Needed: the middle casing of a 400 W servo motor, 20,000 a year. It grips the stator, joins two end castings and passes up to 70 W of heat. Positions are in mm from its front face; length 87, outline within 60 square.

- Stator: 56.09 outside, from 17 to 67, entering from the rear against a stop. Peak torque 3.82 N m, taken by a 3 mm pin on top at 65.5 if the grip fails.
- End castings: spigots 55 in front and 56 behind, 4.5 long, with O-rings.
- M3 screws, front: (17, 26.7) from the axis and every quarter turn. Rear: all eight of (±17, ±26.7) and (±26.7, ±17).
- M5 mounting screws, heads 8.5, at (±24.75, ±24.75), put in from behind.
- Cable outlet on top: M2.5 screws at 70, 10.5 either side; three 1.5 mm leads at 76.35, 4.4 apart; M3 earth screw at 78, 8.9 off centre.
- IP65 under the outlet's gasket.

A 56 mm stator in a 60 mm square leaves 2 mm of wall at the middle of each side. That rules out cooling grooves, so the outside is smooth. A 6063-T6 extrusion gives this thin wall without draft; it is sawn, bored, drilled, tapped and painted. The bore, both end faces and the spot under the earth lug stay bare: the bore for its fits, the rest so that the whole casing is earthed.

The warmed housing shrinks onto the stator. With 0.09 mm of interference the hoop stress averages 69,000 × 0.09 / 56 = 111 MPa. The thinnest places see more, so the fit has to be tested. Aluminium outgrows steel, but the grip lasts for about 140 K of common warming.

The bore steps from 56 to 55 mm at 17 mm from the front, which makes the stator's stop. Flared ends let the O-rings in.

The metal for the M3 threads lies in eight lobes beside the corners. Between them the corners are cut away along the whole length for the mounting screws. An M5 head has 0.2 mm beside it, so the extrusion must be held closely there.

CAD program (CadQuery, mm):

```python
"""Small housing.

z runs rearward from the motor's mounting face, so this part's front face is at z = 10. y is up, and x points right as seen from behind.
"""

from math import radians, tan
import cadquery as cq

PITCH = {2: 0.4, 2.5: 0.45, 3: 0.5, 4: 0.7, 5: 0.8, 6: 1.0}
BOARD_T = 1.6
PIN_PROUD = 0.4
EARTH_SCREW = 3
# Mounting face of the 60 frame
square = 60
tie, tie_d, tie_tap = (17, 26.7), 3, 7.5
seam, back, notch, notch_r, edge_r = 10, 97, 20.3, 3.5, 1
# Casing inside
ramp, register_d = (0.5, 1.1), 55
earth_at, lead_slot, lead_d = (8.9, 88), (11.5, 5), 1.5
# Stator
pin, pin_z = (3, 4, 1.1), 75.5
stator_d, stack_z, stack = 56, 27, 50
fence = (1, 6.5)
OUTLET_SCREW = 2.5
OUTLET_Z, OUTLET_SCREWS = 81.5, [(10.5, -1.5), (-10.5, -1.5)]

half = square / 2
stack_end = stack_z + stack
board_z = stack_end + fence[1]
pin_top = board_z + BOARD_T + PIN_PROUD
lead_z = pin_top + lead_d / 2 + 0.1


def quarters(x, y):
    return [(x, y), (-y, x), (-x, -y), (y, -x)]


def tapped_hole(d, depth):
    """A blind tapped hole that runs down from z = 0, drilled three pitches deeper."""
    core, floor = (d - PITCH[d]) / 2, depth + 3 * PITCH[d]
    return (
        cq.Workplane("XZ")
        .polyline([(0, 0), (d / 2, 0), (d / 2, -depth), (core, -depth), (core, -floor), (0, -floor - core * tan(radians(20)))])
        .close()
        .revolve(360, (0, 0), (0, 1))
    )


def housing_bore():
    """From the rear: the stator's seat, its shoulder, and the flange's register, with a ramp for the O-ring at each end."""
    seat, register, (wide, long) = stator_d / 2, register_d / 2, ramp
    return [(seat + wide, back), (seat, back - long), (seat, stack_z), (register, stack_z), (register, seam + long), (register + wide, seam)]


# The square of the body, with its corners relieved for the heads of ISO 4762 mounting screws, M5
body = (
    cq.Workplane("XY", origin=(0, 0, seam))
    .rect(square, 2 * notch)
    .extrude(back - seam)
    .union(cq.Workplane("XY", origin=(0, 0, seam)).rect(2 * notch, square).extrude(back - seam))
    .edges("|Z and (>X or <X or >Y or <Y)")
    .fillet(edge_r)
)
body = (
    body.edges("|Z")
    .edges(cq.selectors.BoxSelector((-notch - 0.5, -notch - 0.5, seam), (notch + 0.5, notch + 0.5, back)))
    .fillet(notch_r)
)

bore = (
    cq.Workplane("XZ")
    .polyline([(0, back), *housing_bore(), (0, seam)])
    .close()
    .revolve(360, (0, 0), (0, 1))
)

# The small motor's cap screws pass through the rear cover into the housing.
rear_hole = tapped_hole(tie_d, tie_tap)
front_hole = rear_hole.mirror("XY")
rear_holes = (
    cq.Workplane("XY", origin=(0, 0, back))
    .pushPoints(quarters(*tie) + quarters(-tie[0], tie[1]))
    .eachpoint(lambda loc: rear_hole.val().moved(loc))
)
front_holes = (
    cq.Workplane("XY", origin=(0, 0, seam))
    .pushPoints(quarters(*tie))
    .eachpoint(lambda loc: front_hole.val().moved(loc))
)

# The way out for the phase leads, and the holes of the stator's pin and the earth screw; all lie inside the gasket
top = cq.Plane(origin=(0, half, 0), xDir=(-1, 0, 0), normal=(0, 1, 0))
top_holes = (
    cq.Workplane(top)
    .pushPoints([(0, lead_z)])
    .slot2D(*lead_slot)
    .pushPoints([(0, pin_z)])
    .circle(pin[0] / 2)
    .pushPoints([earth_at])
    .circle(EARTH_SCREW / 2)
    .pushPoints([(x, OUTLET_Z + z) for x, z in OUTLET_SCREWS])
    .circle(OUTLET_SCREW / 2)
    .extrude(-half / 2)
)

result = body.cut(bore).cut(front_holes).cut(rear_holes).cut(top_holes)
```
